- Carries a small servo motor on a cast gear housing and closes the grease room under it.
- Datum: axis of the driven wheel, in the housing's face. The motor's axis must lie 30 mm away, at x = −18, y = 24, to set the gear mesh.
- Motor: 60 mm square flange, pilot 50 mm across and 3 mm high, four screws M5 x 16 with thread lock on a 70 mm circle through a 7 mm flange, which has an O-ring round the pilot. It weighs 1.6 kg. Its pinion, 22 mm across, reaches into the room.
- Housing: M6 threads at (−50, −33), (30, −33) and (30, 55); 5 mm locating pins at (−50, −13) and (30, 40).
- The room's opening lies within x = −39 to 33 and y = −32 to 38.
- A guard's foot lies above y = 63.
- Peak mesh force 370 N. Dust outside; no grease may escape.
- Quantity: 3,000 a year.

What matters here is the 30 mm between the gears' axes. The motor's pilot bore and both pin holes are therefore cut in one set-up, in a laser-cut blank of 9.53 mm 6061-T6. The outline needs no accuracy and stays as the laser leaves it, 94 by 102 mm with 7 mm corners; it covers the opening and ends 1 mm below the guard.

The thickness gives the motor's M5 screws 9 mm of thread and leaves 6 mm of plate under the 3.5 mm deep pilot bore. A 26 mm hole lets the 22 mm pinion through with the motor already assembled.

Three screws hold the plate. The head of a fourth in the free corner would meet the motor's flange. The mesh force of 370 N is small for three M6. Sealant on the flat face keeps the grease in at the housing, and the motor's O-ring does so round the pilot. One of the motor's M5 holes, at (7, −1), is tapped through into the room, so the thread lock on its screw must seal as well. The plate is tumbled to take off sharp edges, and painted with its joint faces masked.

CAD program (build123d, mm):

```python
"""J4 motor plate. The driven wheel's axis is at x = 157, y = 32.
The motor's face is z = 0, and z runs into the housing, whose face is at z = 9.53."""

import math
from functools import cache
from types import SimpleNamespace as Sizes
from build123d import *

LEAD = 0.5
PITCH = {3: 0.5, 4: 0.7, 5: 0.8, 6: 1, 8: 1.25, 10: 1.5, 12: 1.75, 16: 2}
CLEAR = {3: 3.4, 4: 4.5, 5: 5.5, 6: 6.6, 8: 9, 10: 11, 12: 13.5, 16: 18}
LARGE = dict(square=130, plate=12, body=120, corner=64, pilot=(110, 5), circle=145, m=8, collar=(30, 10), shaft=(24, 46), key=(8, 7, 32), end=8, rotor=70, cap=(76, 35), brake=40, ring=(114, 2.5))
MOTOR = {
    "J1": Sizes(**LARGE, length=205, sockets=[((0, 79, -165), (0, 0, 1), 28, "M23"), ((-32, 72, -165), (0, 0, 1), 15, "M12 8")]),
    "J2": Sizes(**LARGE, length=235, sockets=[((-14, 79, -165), (0, 0, 1), 28, "M23"), ((22, 72, -165), (0, 0, 1), 15, "M12 8")]),
    "J3": Sizes(square=90, plate=8, body=86, corner=44, pilot=(80, 3), circle=100, m=6, collar=(18, 9), shaft=(14, 35), key=(5, 5, 20), end=5, rotor=52, cap=(70, 25), brake=32, ring=(82, 2), length=155,
                sockets=[((5, 57, -80), (1, 0, 0), 21, "M17"), ((-5, 55, -114), (1, 0, 0), 15, "M12 8")]),
    "Wrist": Sizes(square=60, plate=7, body=59, corner=30, pilot=(50, 3), circle=70, m=5, collar=(13, 11), shaft=(9, 30), key=(3, 3, 16), end=3, rotor=34, cap=(58, 20), brake=26, ring=(52, 1.5), length=118,
                   sockets=[((-13, 0, -124), (0, 0, -1), 14, "M12 power 6"), ((13, 0, -124), (0, 0, -1), 14, "M12 8")]),
}
SPUR = {"J1": Sizes(m=2, pinion=26, wheel=84, hub=38, face=(41, 59), width=16, washer=(8.4, 30, 4), backlash=0.1),
        "J3": Sizes(m=1.5, pinion=21, wheel=84, hub=25, face=(22, 36), width=12, washer=(5.3, 20, 2.5), backlash=0.09),
        "Wrist": Sizes(m=1, pinion=20, wheel=40, hub=16, face=(18.5, 30.5), width=10, washer=(3.2, 12, 1), backlash=0.04)}
PINION_BEARING = (17, 40, 12)
J4_PINION_BEARING = (17, 47, 14)
HYPOID = {"J4": Sizes(ratio=36, outer=132, inner=100, offset=32, hand=1, head=19, lead=6.5, bearing=J4_PINION_BEARING, mouth=138, shoulder=78, collar=67),
          "J5": Sizes(ratio=36, outer=112, inner=88, offset=25, hand=1, head=15, lead=5.2, bearing=PINION_BEARING, mouth=194, shoulder=68, collar=64),
          "J6": Sizes(ratio=22, outer=75, inner=56, offset=20, hand=-1, head=13, lead=7, bearing=PINION_BEARING, mouth=194, shoulder=68, collar=64)}
ELBOW = Sizes(barrel=232, seat=-88, deck=-21, parting=-37, gear_floor=-41, motor_angle=97, rear=78, front=214, half=92, facet=37, under=96,
              neck=[(15, -95, 20), (86, -180, 10), (202, -180, 10), (202, -40, 25), (90, 62, 20), (15, 40, 20)], neck_back=-80,
              tower=(100, 194, 95), pinion_x=157, motor_angle_j4=127, chamber=168, bulkhead=130, cavity=146, bearing=187.5, lid_circle=182, bulkhead_circle=157,
              plate_foot=-8, plate_screws=[(107, -1), (187, -1), (187, 87)], dowels=[(107, 19), (187, 72)],
              ears=[(-104, 95), (-45, -101), (60, 100)], clip=(-138, 72), glass=(155, -278), pad=[(127, -226), (127, -272)], rear_pad=-119, stay_angle=212,
              pockets=([(119, 145), (159, 186)], -204, -158, 6), lug=(6, -131), mark_pad=(196, -341), oil_x=146, vent=20, drain=6, oil_depth=38)
MOTOR_PLATE = 9.53
HOUSING = Sizes(flange=653, d=150, top=-64, near=-50, parting=-84, bearing=-87, cavity=124, core=(694, 746), lid=6.35, lid_circle=136, ports=100, recess=(660, 750, 36), pinion_z={"J5": -112, "J6": -118}, motor_y=32)


def polar(r, angle, at=(0, 0)):
    return at[0] + r * math.cos(math.radians(angle)), at[1] + r * math.sin(math.radians(angle))


def ring_of(circle, count, start=0, at=(0, 0)):
    return [polar(circle / 2, start + 360 * k / count, at) for k in range(count)]


def tan(angle):
    return math.tan(math.radians(angle))


def centres(stage):
    return SPUR[stage].m * (SPUR[stage].pinion + SPUR[stage].wheel) / 2


PINION_AT = {"J4": (ELBOW.pinion_x, HYPOID["J4"].offset), "J5": (-HYPOID["J5"].offset, HOUSING.pinion_z["J5"]), "J6": (HYPOID["J6"].offset, HOUSING.pinion_z["J6"])}
MOTOR_AT = {"J4": polar(centres("Wrist"), ELBOW.motor_angle_j4, PINION_AT["J4"]),
            **{j: (side * HOUSING.motor_y, PINION_AT[j][1] + math.sqrt(centres("Wrist") ** 2 - (HOUSING.motor_y - HYPOID[j].offset) ** 2)) for j, side in (("J5", -1), ("J6", 1))}}


def spot(axis, level, at=(0, 0)):
    return Vector(*{"X": (level, *at), "Y": (at[0], level, at[1]), "Z": (*at, level)}[axis[-1]])


def way_of(name):
    return spot(name, -1 if name[0] == "-" else 1)


def seat(face, at=(0, 0), toward=None):
    """The place at a spot of a face: Z out of the face, X toward another spot."""
    toward = toward or (at[0] + 1, at[1])
    return Location(Plane(spot(*face, at), x_dir=spot(*face, toward) - spot(*face, at), z_dir=way_of(face[0])))


def rounded(corners):
    """The circles (u, v, radius) that round an outline's corners; hollow corners have a negative radius."""
    circles = []
    for before, (u, v, r), after in zip(corners[-1:] + corners, corners, corners[1:] + corners):
        a, b = Vector(u - before[0], v - before[1]).normalized(), Vector(after[0] - u, after[1] - v).normalized()
        r = math.copysign(r, a.cross(b).Z)
        circles.append((u - (a.Y + b.Y) * r / (1 + a.dot(b)), v + (a.X + b.X) * r / (1 + a.dot(b)), r))
    return circles


def oblong(u0, u1, v0, v1, r):
    return rounded([(u0, v0, r), (u1, v0, r), (u1, v1, r), (u0, v1, r)])


def disc(d, at=(0, 0)):
    return [(*at, d / 2)]


def arcs_round(circles, inset=0):
    """Start, middle and end of each arc of the outline that runs round the circles like a belt."""
    circles = [(u, v, r - inset) for u, v, r in circles]
    leave = [math.degrees(math.atan2(b[1] - a[1], b[0] - a[0]) - math.acos((a[2] - b[2]) / math.dist(a[:2], b[:2]))) for a, b in zip(circles, circles[1:] + circles)]
    arcs = []
    for (u, v, r), start, end in zip(circles, leave[-1:] + leave, leave):
        turn = (end - start) % 360 if r > 0 else -((start - end) % 360)
        arcs.append([polar(r, start + turn * f, (u, v)) for f in (0, 0.5, 1)])
    return arcs


def section(axis, level, circles, inset=0):
    with BuildSketch({"X": Plane.YZ.offset(level), "Y": Plane.XZ.offset(-level), "Z": Plane.XY.offset(level)}[axis[-1]]) as sketch:
        if len(circles) == 1:
            with Locations(circles[0][:2]):
                Circle(circles[0][2] - inset)
        else:
            arcs = arcs_round(circles, inset)
            with BuildLine():
                for arc, following in zip(arcs, arcs[1:] + arcs):
                    ThreePointArc(*arc)
                    Line(arc[2], following[0])
            make_face()
    return sketch.sketch.face()


def prism(axis, start, end, circles):
    with BuildPart() as body:
        extrude(section(axis, start, circles), abs(end - start), dir=spot(axis, math.copysign(1, end - start)))
    return body.part


def revolved(points):
    with BuildPart() as body:
        with BuildSketch(Plane.XZ):
            with BuildLine():
                Polyline(*points, close=True)
            make_face()
        revolve(axis=Axis.Z)
    return body.part


FEATURES = []


def note(kind, **sizes):
    FEATURES.append(Sizes(kind=kind, **sizes))


def cut(shapes):
    add(shapes, mode=Mode.SUBTRACT)


def bored(name, face, d, depth, at=(0, 0), lead=0, fit=True):
    note("bore", name=name, face=face, d=d, depth=depth, at=at, lead=lead, fit=fit)
    mouth = [(d / 2, -lead), (d / 2 + lead, 0)] if lead else [(d / 2, 0)]
    cut(seat(face, at) * revolved([(0, -depth), (d / 2, -depth), *mouth, (0, 0)]))


def hole_shape(d, depth, above=0, tap=False, through=True):
    points = [(0, above), (d / 2, above), (d / 2, -depth)]
    if tap and not through:
        core, floor = round(d - PITCH[d] + 0.01, 1) / 2, -depth - 2 * PITCH[d]
        return revolved(points + [(core, -depth), (core, floor), (0, floor - core * tan(31))])
    return revolved(points + [(0, -depth if through else -depth - d / 2 * tan(31))])


def drilled(face, spots, d, depth, kind="drill", above=0):
    """kind: drill (through), blind, flat (a counterbore or spot face) or ream."""
    note(kind, face=face, spots=spots, d=d, depth=depth, above=above)
    cut([seat(face, at) * hole_shape(d, depth, above, through=kind != "blind") for at in spots])


def tapped(face, spots, m, depth, through=False):
    note("tap", face=face, spots=spots, d=m, depth=depth, through=through, above=0)
    cut([seat(face, at) * hole_shape(m, depth, 0.5, True, through) for at in spots])


def motor_screws(size, at=(0, 0)):
    return ring_of(MOTOR[size].circle, 4, 45, at)


def lid(outline, t, holes):
    with BuildPart() as plate:
        add(prism("Z", 0, t, outline))
        for d, spots in holes:
            cut([prism("Z", 0, t, disc(d, at)) for at in spots])
        note("blank", face=plate.faces().sort_by(Axis.Z)[0], t=t)
    return plate.part


def motor_plate(outline, motors, m, screws, dowels):
    face = ("-Z", 0)
    with BuildPart() as plate:
        add(lid(outline, MOTOR_PLATE, [(26, motors)]))
        for at in motors:
            bored("motor pilot", face, MOTOR["Wrist"].pilot[0], 3.5, at, lead=LEAD)
        tapped(face, [hole for at in motors for hole in motor_screws("Wrist", at)], 5, MOTOR_PLATE, through=True)
        drilled(face, screws, CLEAR[m], MOTOR_PLATE)
        drilled(face, dowels, 5, MOTOR_PLATE, "ream")
    return plate.part


@cache
def make_j4_motor_plate():
    return motor_plate(oblong(*ELBOW.tower[:2], ELBOW.plate_foot, ELBOW.tower[2] - 1, 7), [MOTOR_AT["J4"]], 6, ELBOW.plate_screws, ELBOW.dowels)


result = make_j4_motor_plate()
```
